Two angular-contact bearings fix the ball screw of a gantry's vertical axis. This part clamps their outer rings in the housing. Datum: the screw's axis and the top face of the rings.

- Rings: 22 mm outside, 17.8 mm inside, with 0.3 mm chamfers. They stand 0.4 mm proud of the housing's pocket floor.
- Pocket: 41 x 28 mm, corner radius 8.5 mm. Four 3.4 mm holes come up through its floor, 10.5 mm and 9.5 mm off the axis in the long and short directions, for M3 screws from below.
- A square lock nut, 17.3 mm across its rounded corners, turns on the axis from 5 mm above the rings. A 30 mm coupling turns from 12 mm above.
- The screw pulls up with 2,040 N at peak, and the rings must not lift.
- 200 needed a year; greased, indoors.

Screws that come from below need their threads in this part, and the whole upward thrust hangs on them. That calls for steel: S355, 6 mm thick, laser-cut, then drilled and tapped in a jig. An M3 thread 6 mm long is two diameters deep.

The outline is 40 x 27 mm with 8 mm corners, 0.5 mm inside the pocket all round. The 19 mm bore leaves the turning lock nut 0.8 mm and still covers the outer ring from 9.5 mm radius to its chamfer, about 1.2 mm wide.

At peak each screw carries 2,040 / 4 = 510 N. The screws stand 14.2 mm from the axis, about 4 mm outside the ring's contact, so the plate bends over a short lever. The plate bears on the rings and not on the pocket floor, so the 0.4 mm gap stays open and the full clamping force goes into the rings. Its top ends 6 mm under the coupling.

CAD program (CadQuery, mm):

```python
"""Bearing retainer. The screw's axis stands at x = 0, y = 39; z = 0 is the top face of the rings, and z points up."""

import cadquery as cq

SCREW = 39
RETAINER_T, RETAINER_BORE, RETAINER_SCREWS = 6, 19, (21, 19)  # its screws pull close beside the outer rings
RETAINER_OUTLINE = (40, 27)
RETAINER_CORNER = 8
RETAINER_THREAD = 3

plate = (
    cq.Workplane("XY", origin=(0, SCREW, 0))
    .rect(*RETAINER_OUTLINE)
    .extrude(RETAINER_T)
    .edges("|Z")
    .fillet(RETAINER_CORNER)
    .faces(">Z")
    .workplane(origin=(0, SCREW, RETAINER_T))
    .hole(RETAINER_BORE)
    .faces(">Z")
    .workplane(origin=(0, SCREW, RETAINER_T))
    .rarray(*RETAINER_SCREWS, 2, 2)
    .hole(RETAINER_THREAD)
)

result = plate
```
